A rider turns this screw to set rebound damping. It lies across the shock's clevis and shifts a push rod that crosses it at right angles. Depths are from the clevis's side face.

- Bore: 12 mm to 11.2, then 9 mm to 27, then M8 x 1 to 39.7. Drilled to 42.2.
- Snap ring in the 12 mm bore, inner face at 2.7.
- Six lengthwise grooves, 11 mm across their tips, from 11.2 to 18.2, for a click ball of 3 mm. Its spring is 2.9 mm across and 5.2 long as fitted; the ball's centre then lies 3.4 mm off the axis.
- Push rod: 4.95 mm thick, axis at 22.5. Its nose has a 2 mm flat and a flank at 30 degrees to your axis. At mid setting the flat is 2.95 mm from your axis; it must move 0.85 mm each way.

Oil presses the push rod back with 120 N. Give at least 12 clicks, and keep water out. 20,000 a year.

The flank's 30 degrees settle the wedge: a cone at the same angle touches the nose along a line and not at a point. Moving the screw 1.5 mm shifts the push rod by 1.5 x tan 30° = 0.87 mm. That is 3 turns in all on the 1 mm pitch, and six grooves make 18 clicks.

The cone runs from 8.9 down to 4 mm. The 4 mm waist behind it clears the nose at the outer end of travel. The M8 thread follows, 9 mm long.

The head is 11.9 mm across and 5.5 mm long. At mid setting it stands 1.5 mm from both the bore's step and the snap ring, so these end the travel and nothing else is forced. It carries a 1.5 mm O-ring, squeezed by 15%, and a screwdriver slot. A 3.1 mm cross pocket, 7.75 mm deep, holds spring and ball.

Free-cutting brass C360 suits such a turned part, and does not rust in a wet bore.

CAD program (FreeCAD, mm):

```python
"""Rebound screw. z runs inward from its slotted end, which at mid setting lies 4.2 mm inside the clevis's side face."""

import math
import FreeCAD as App
import Part
from FreeCAD import Vector

SLIP = 0.1
GLAND = 1.35  # O-ring grooves: their width in cords
ROD_SEAT = 5
CLICK_D = 12
CLICK_L = 5.5
CLICK_SLOT = 1.2
CLICK_SLOT_DEEP = 1.5
CLICK_RING_Z = 3.4
SMALL_CORD = 1.5
CLICK_SQUEEZE = 0.15
DETENT_D = 9
DETENT_Z = 10.5
POCKET_D = 3.1
POCKET_DEEP = 7.75
SCREW_D = 8
SCREW_L = 9
TRAVEL = 1.5
POCKET_R = (DETENT_D - SLIP) / 2 - POCKET_DEEP
AXIS_Z = 18.3
CONE_Z = 14.7
CONE_ANGLE = 30
WAIST_D = 4
WEDGE = math.tan(math.radians(CONE_ANGLE))
COLLAR_Z = AXIS_Z + TRAVEL + ROD_SEAT / 2 + 0.5
WAIST_Z = CONE_Z + (DETENT_D - SLIP - WAIST_D) / 2 / WEDGE
TOP_Z = COLLAR_Z + SCREW_L

# (diameter, z), rising in z
REBOUND_SCREW = [
    (0, 0),
    (CLICK_D - SLIP - 0.4, 0),
    (CLICK_D - SLIP, 0.2),
    (CLICK_D - SLIP, CLICK_L),
    (DETENT_D - SLIP, CLICK_L),
    (DETENT_D - SLIP, CONE_Z),
    (WAIST_D, WAIST_Z),
    (WAIST_D, COLLAR_Z),
    (SCREW_D, COLLAR_Z),
    (SCREW_D, TOP_Z - 0.6),
    (SCREW_D - 2 * 0.6, TOP_Z),
    (0, TOP_Z),
]

points = [Vector(d / 2, 0, z) for d, z in REBOUND_SCREW]
profile = Part.Face(Part.makePolygon(points + [points[0]]))
screw = profile.revolve(Vector(0, 0, 0), Vector(0, 0, 1), 360)

# The groove, centred on CLICK_RING_Z, for the O-ring
groove_base = Vector(0, 0, CLICK_RING_Z - GLAND * SMALL_CORD / 2)
groove = Part.makeCylinder(CLICK_D / 2, GLAND * SMALL_CORD, groove_base).cut(
    Part.makeCylinder(
        CLICK_D / 2 - (1 - CLICK_SQUEEZE) * SMALL_CORD, GLAND * SMALL_CORD, groove_base
    )
)
slot = Part.makeBox(
    CLICK_SLOT, CLICK_D, CLICK_SLOT_DEEP, Vector(-CLICK_SLOT / 2, -CLICK_D / 2, 0)
)
pocket = Part.makeCylinder(
    POCKET_D / 2, DETENT_D, Vector(POCKET_R, 0, DETENT_Z), Vector(1, 0, 0)
)

result = screw.cut(groove).cut(slot).cut(pocket).removeSplitter()
Part.show(result)
```
